This part joins the corners on the hinge side of an aluminium door frame, top and bottom, and passes the hinge loads into it. The door weighs 16 kg.

- Both frame members have a hollow 34 mm deep (across the door) and 23 mm wide, with 1.5 mm outer walls. They meet at a right angle. The part is bonded in.
- Hinge axis: vertical, 13 mm from the door's side edge, midway in the hollow's depth. A plastic bush, 14 mm outside and 14 mm long, is pressed in. The hinge pin in it is 11.9 mm thick and reaches up to 25 mm into the door.
- A 3.5 mm square spring bar runs up the axis. At the top corner its end turns 15.9 mm across the door, 59 mm below the door's top edge, and pushes round with 4.2 N m.
- At the bottom corner a stop bar is held by two M6 screws from below, 24 and 44 mm from the axis. It takes 1.5 kN sideways, 36 mm from the axis.
- Cool and sometimes damp. 6,000 a year, one part for both corners.

The spring's end works against this part at every opening, and the stop's screws need strong threads, so it is steel. Its outline is the same right through its depth. That suits pressing and sintering, with little left to machine. The pores are sealed with resin before zinc plating.

It is an L with 66 mm legs, 22.8 mm wide and 33.8 mm deep, which leaves 0.1 mm all round for adhesive. Corners are rounded to 0.5 mm for the die.

A 14 mm bore runs the whole length of the upright leg. Its end holds the bush, and the rest clears the hinge pin and lets the spring bar through. A slot 3.7 mm wide and 12 mm deep in the leg's tip takes the bar's bent end. That bears beyond the bore, over 8.9 mm, with a couple of 4.2 / 0.0089 = 470 N.

Two M6 holes go through the other leg. The stop load falls between them, so they share it. The part is symmetrical across its depth, so it fits both corners.

The part in CadQuery (millimetres):

```python
"""Hinge key, drawn as it stands in the bottom corner; in the top corner it is turned over.

The origin is its outer corner, midway in its depth, 1.6 mm in from the door's side and bottom edges.
"""

import cadquery as cq

RAIL_T, RAIL_SKIN, RAIL_WALL, RAIL_BOX = 38, 2, 1.5, 26
KEY_LEG, KEY_PLAY, KEY_SLOT, KEY_R = 66, 0.1, 12, 0.5
KEY_W, KEY_L = RAIL_BOX - 2 * (RAIL_WALL + KEY_PLAY), RAIL_T - 2 * (RAIL_SKIN + KEY_PLAY)
BUSH_D = 14
TORSION = 3.5
STOP_HOLES = (24, 44)

KEY_OUTLINE = [(0, KEY_LEG), (0, 0), (KEY_LEG, 0), (KEY_LEG, KEY_W), (KEY_W, KEY_W), (KEY_W, KEY_LEG)]
HINGE_KEY_OUTLINE = KEY_OUTLINE + [(KEY_W / 2 + s * (TORSION / 2 + 0.1), KEY_LEG - deep) for s, deep in ((1, 0), (1, KEY_SLOT), (-1, KEY_SLOT), (-1, 0))]


def hinge_key_blank():
    """Of steel: the slot in its upright leg takes the spring bar's bent end, and with it the bar's whole torque."""
    return (
        cq.Workplane("XZ")
        .polyline(HINGE_KEY_OUTLINE)
        .close()
        .extrude(KEY_L / 2, both=True)
        .edges("|Y")
        .fillet(KEY_R)
    )


result = (
    hinge_key_blank()
    .copyWorkplane(cq.Workplane("XY"))
    .pushPoints([(KEY_W / 2, 0)])
    .circle(BUSH_D / 2)
    .cutThruAll()
    .copyWorkplane(cq.Workplane("XY"))
    .pushPoints([(KEY_W / 2 + s, 0) for s in STOP_HOLES])
    .circle(6 / 2)
    .cutThruAll()
)
```
